The hinged front half of a tube furnace needs a handle. The operator releases two latches, then swings this door through 128° with one hand; about 10 N is enough.

The handle sits on the door's free side, on a skin of 1 mm stainless sheet. Two 5.5 mm holes are provided there, 22 mm in front of the parting plane, 50 mm above and 50 mm below the door's mid-height. They can be reached from inside the door until its lining goes in. The lower hole also serves the magnet of a safety switch, which lies against the skin's inside and puts 6 mm more under that fixing.

The latches leave the skin free for 110 mm above and below mid-height. The skin should stay below 80 °C but will be warm, so fingers must not have to touch it. Build 40 a year.

A bow bent from one flat bar needs no welds and no tooling of its own. The bar is stainless 304, 14 × 8 mm with 3 mm rounded edges, so it is kind to the hand, and it is polished instead of painted.

The bow leaves 32 mm between bar and skin, which keeps knuckles off the warm sheet, and 92 mm between its legs, enough for four fingers. It is bent the easy way, across its 8 mm thickness, to a middle radius of 16 mm.

The legs stand 100 mm apart on the skin's holes. Each end is tapped M5, 11 mm deep, so the screws come from inside and no head shows. An M5 × 10 screw enters 10 − 1 = 9 mm. At the lower end an M5 × 16 passes the magnet as well and also enters 16 − 6 − 1 = 9 mm. Beside the thread 1.5 mm of steel remain.

CAD program (FreeCAD, mm):

```python
"""Door handle, drawn lying down: the skin's outside is z = 0, z points away from the door, and x runs along the door's height from mid-height."""

import math

import FreeCAD as App
import Part
from FreeCAD import Vector

PITCH = {3: 0.5, 4: 0.7, 5: 0.8, 6: 1, 8: 1.25}
HANDLE_W = 14
HANDLE_T = 8
HANDLE_EDGE = 3
HANDLE_PITCH = 100
HANDLE_OUT = 36
HANDLE_BEND = 16


def holes(part, d, depth, mouths):
    return part.cut([Part.makeCylinder(d / 2, depth, p) for p in mouths])


def tapped(part, m, depth, mouths):
    """Blind threads, with the tap drill three pitches deeper."""
    part = holes(part, m, depth, mouths)
    return holes(part, round(m - PITCH[m], 1), depth + 3 * PITCH[m], mouths)


def bent_line(x, top, radius, y):
    """Up at -x, across at the top and down at x, with round corners."""
    cx, cz = x - radius, top - radius
    m = radius * math.sqrt(0.5)
    a, b = Vector(-x, y, cz), Vector(-cx, y, top)
    c, d = Vector(cx, y, top), Vector(x, y, cz)
    return [
        Part.makeLine(Vector(-x, y, 0), a),
        Part.Arc(a, Vector(-cx - m, y, cz + m), b).toShape(),
        Part.makeLine(b, c),
        Part.Arc(c, Vector(cx + m, y, cz + m), d).toShape(),
        Part.makeLine(d, Vector(x, y, 0)),
    ]


def bent_bar(width, t, pitch, out, radius, edge):
    """A flat bar with rounded edges, bent the easy way at square corners."""
    x, y, h = pitch / 2, -width / 2, t / 2
    edges = bent_line(x + h, out + h, radius + h, y)
    edges += bent_line(x - h, out - h, radius - h, y)
    edges += [Part.makeLine(Vector(s * x - h, y, 0), Vector(s * x + h, y, 0)) for s in (-1, 1)]
    profile = Part.Face(Part.Wire(Part.sortEdges(edges)[0]))
    bar = profile.extrude(Vector(0, width, 0))

    # the long edges on both sides, but not those of the feet
    long_edges = [
        e for e in bar.Edges
        if abs(abs(e.CenterOfMass.y) - width / 2) < 0.01 and e.CenterOfMass.z > 0.01
    ]
    return bar.makeFillet(edge, long_edges)


def make_door_handle():
    low, high = -HANDLE_PITCH / 2, HANDLE_PITCH / 2
    piece = bent_bar(HANDLE_W, HANDLE_T, HANDLE_PITCH, HANDLE_OUT, HANDLE_BEND, HANDLE_EDGE)
    return tapped(piece, 5, 11, [Vector(low, 0, 0), Vector(high, 0, 0)])


result = make_door_handle()
Part.show(result)
```
